A small robot's drive wheel turns on a fixed axle, held in a slot on the underside of an aluminium carrier. We need the piece that closes this slot and grips the axle.

- Carrier underside: 28.6 mm along the axle, 44 across it. Two M5 threads, 28 apart, lie either side of the slot.
- Axle: 15 mm, with flats 13 apart, top and bottom. The lower flat is 7.3 wide and 22 long, and stands 0.3 below the carrier's underside.
- Loads: 10 N m of motor torque about the axle, and 350 N upward on the wheel, 46 mm outboard of the carrier.
- Free height below the flat: 20 mm.
- Splashes of water-based disinfectant.
- 1,000 a year.

The piece must press on the axle alone, so it is a flat plate that bridges the 0.3 mm gap. It covers the carrier's underside, 28.6 by 44, with two 5.5 mm holes 28 apart.

Two M5 screws at 4 kN each press the flat with 8 kN. Over half its width that resists 8,000 × 3.6 mm = 29 N m, against 10 from the motor. The wheel's load pries with about 1.1 kN.

Between screw and flat the plate bends with 4,000 × 10.4 mm. At 6.35 thick its modulus is 192 mm³, so the stress is about 215 MPa. That is too close to the yield of plain S235, so I take S355. It bends by less than 0.05 mm, and the gap stays open.

The outline is laser-cut with 2 mm corners, tumbled, then zinc plated against the splashes.

CAD program (build123d, mm):

```python
"""Axle clamp."""

import math
from build123d import *

CUT = Mode.SUBTRACT
SIDES = (1, -1)


def tan(degrees):
    return math.tan(math.radians(degrees))


CLEAR = {3: 3.4, 4: 4.5, 5: 5.5, 6: 6.6}  # clearance holes, ISO 273 medium
BAR_W = 28.575
STEM_W = 44
CLAMP_T = 6.35
CLAMP_PITCH = 28


def slab(w, l, z0, z1, r=0, at=(0, 0), taper=0, mode=Mode.ADD, plane=Plane.XY):
    """A rectangle with corners of radius r, extruded from z0 to z1; with taper it narrows on the way."""
    with BuildSketch(plane.offset(z0)) as s, Locations(at):
        RectangleRounded(w, l, r) if r else Rectangle(w, l)
    raise_from(s.sketch, z1 - z0, taper, mode)


def raise_from(sketch, amount, taper=0, mode=Mode.ADD):
    faces = [f if amount > 0 else -f for f in sketch.faces()]
    extrude(faces, abs(amount), taper=taper, mode=mode)


def posts(d, z0, z1, places=((0, 0),), taper=0, mode=Mode.ADD, plane=Plane.XY):
    """Round posts from z0 to z1; with taper they narrow on the way."""
    ends = (d / 2, d / 2 - abs(z1 - z0) * tan(taper))[::1 if z1 > z0 else -1]
    with Locations(plane), Locations(*[(x, y, (z0 + z1) / 2) for x, y in places]):
        Cone(*ends, abs(z1 - z0), mode=mode) if taper else Cylinder(d / 2, abs(z1 - z0), mode=mode)


def holes(d, z0, z1, places=((0, 0),), taper=0, plane=Plane.XY):
    posts(d, z0, z1, places, taper, CUT, plane)


CLAMP_HOLES = [(0, s * CLAMP_PITCH / 2) for s in SIDES]

with BuildPart() as p:
    slab(BAR_W, STEM_W, 0, CLAMP_T, 2)
    holes(CLEAR[5], 0, CLAMP_T, CLAMP_HOLES)

result = p.part
```
